The skins of a drone's right wing end 690 mm out from the wing's joint, and this part closes them. The section there, with x measured aft from the leading edge at the joint, has a flat underside at z 0, its nose at x 104, z 5, its crest at x 132, z 12, and the aileron's hinge line at x 168.3, z 6.7; the aileron runs on to 712 mm, where the hinge line is at x 168, and must swing freely behind the part. The part is bonded to the end rib and sees under 1 N of air load, but also knocks in handling and full sun, and 150 are needed a year.

The shape curves in every direction and the load is tiny. At this volume, printing costs no tool, and ASA stands the sun. The tip prints on its flat inboard face, the one that is bonded, so it needs no supports.

That face copies the wing's section, with 0.18 mm left for glue. From there the leading edge sweeps back from x 104 to x 152 over 22 mm, and the thickness falls to about 40 percent of the wing's own section. This leaves only a small, thin end face to catch in handling.

The tip ends level with the aileron. Its rear is cut straight, 0.4 mm ahead of the hinge line, so the aileron can move past it.

The model, in CadQuery:

```python
"""Right tip."""

import math
import cadquery as cq

SKIN = 1.0
SEAM = 0.18  # glue line between the tip and the wing's end
GAP = 0.4  # from the tip's rear face to the hinge line
CHORD = 232
PANEL, TIP_CAP = 712, 22
LEADING = ((0, 0), (100, 2), (200, 4.5), (300, 8.5), (400, 16), (500, 29), (560, 42), (620, 62), (660, 81), (690, 104), (704, 124), (712, 152))
TRAILING = ((0, CHORD), (300, 225.5), (500, 217.5), (620, 212), (PANEL, 205))
HINGE_X, HINGE_Z = (178, 168), (13.5, 6.5)  # root, tip
NOSE_Z, CREST_Z, CREST_SHARE = 5, 28, 0.43


def sin(angle):
    return math.sin(math.radians(angle))


def cos(angle):
    return math.cos(math.radians(angle))


def steps(start, end, count):
    return [start + (end - start) * k / count for k in range(count + 1)]


def between(pair, share):
    return pair[0] + (pair[1] - pair[0]) * share


def faired(rows, at):
    """The values of a table at a station, on curves that pass through its rows and never overshoot them."""
    k = max(0, min(len(rows) - 2, sum(row[0] <= at for row in rows) - 1))
    span = rows[k + 1][0] - rows[k][0]
    t = (at - rows[k][0]) / span

    def slope(row, column):
        rates = [(rows[m + 1][column] - rows[m][column]) / (rows[m + 1][0] - rows[m][0]) for m in (row - 1, row) if 0 <= m < len(rows) - 1]
        return 2 * rates[0] * rates[-1] / (rates[0] + rates[-1]) if rates[0] * rates[-1] > 0 else 0

    return [blend(rows[k][c], rows[k + 1][c], span * slope(k, c), span * slope(k + 1, c), t) for c in range(1, len(rows[0]))]


def blend(a, b, rate_a, rate_b, t):
    return (1 + 2 * t) * (1 - t) ** 2 * a + t * (1 - t) ** 2 * rate_a + t * t * (3 - 2 * t) * b + t * t * (t - 1) * rate_b


def wing_hinge(s):
    return cq.Vector(between(HINGE_X, s / PANEL), s, between(HINGE_Z, s / PANEL))


def panel(s, u):
    """The outer wing. u: -2 under the hinge, -1 where the flat underside begins, 0 the leading edge, 1 the crest, 2 the hinge."""
    (nose,), (tail,), hinge = faired(LEADING, s), faired(TRAILING, s), wing_hinge(s)
    share = (hinge.x - nose) / HINGE_X[0]
    crest_x, crest_z = nose + CREST_SHARE * (hinge.x - nose), hinge.z + (CREST_Z - HINGE_Z[0]) * share
    chin, slope = 6 + 10 * share, (SKIN - hinge.z) / (tail - hinge.x)
    if u < -1:
        return cq.Vector(between((nose + chin, hinge.x), -1 - u), s, 0)
    if u < 0:
        return cq.Vector(nose + chin * (1 - cos(90 * u)), s, NOSE_Z * (1 + sin(90 * u)))
    if u < 1:
        return cq.Vector(between((crest_x, nose), cos(90 * u)), s, between((NOSE_Z, crest_z), sin(90 * u)))
    return cq.Vector(between((crest_x, hinge.x), u - 1), s, blend(crest_z, hinge.z, 0, slope * (hinge.x - crest_x), u - 1))


def line_of(surface, station, marks, count=8):
    """A section's outline, one spline from each mark to the next."""
    edges = []
    for start, end in zip(marks, marks[1:]):
        points = [surface(station, u) for u in steps(start, end, count)]
        nudge = (end - start) / count / 50
        ways = [(surface(station, u + k * 2 * nudge) - surface(station, u + k * nudge)) * (50 * k) for u, k in ((start, 1), (end, -1))]
        edges.append(cq.Edge.makeSpline(points, tangents=ways, parameters=list(range(count + 1)), scale=False))
    return edges


def shut(edges):
    """An outline closed by a straight line."""
    return cq.Wire.assembleEdges([*edges, cq.Edge.makeLine(edges[-1].endPoint(), edges[0].startPoint())])


SKIN_END = PANEL - TIP_CAP


def make_right_tip():
    sections = []
    for t in steps(0, 1, 7):
        s = between((SKIN_END + SEAM, PANEL), sin(90 * t) * 0.7 + 0.3 * t)
        middle, slim = wing_hinge(s).z / 2, 1 - 0.6 * t ** 3

        def slimmed(s, u):
            p = panel(s, u)
            return cq.Vector(p.x, s, between((middle, p.z), slim))

        sections.append(shut(line_of(slimmed, s, (-2, -1, 0, 1, 2), count=4)))
    inner, outer = SKIN_END - 10, PANEL + 10
    behind = (
        cq.Workplane("XY")
        .polyline([
            (wing_hinge(inner).x - GAP, inner), (CHORD, inner),
            (CHORD, outer), (wing_hinge(outer).x - GAP, outer)])
        .close()
        .extrude(CREST_Z, both=True)
    )
    return cq.Workplane(obj=cq.Solid.makeLoft(sections)).cut(behind)


result = make_right_tip()
```
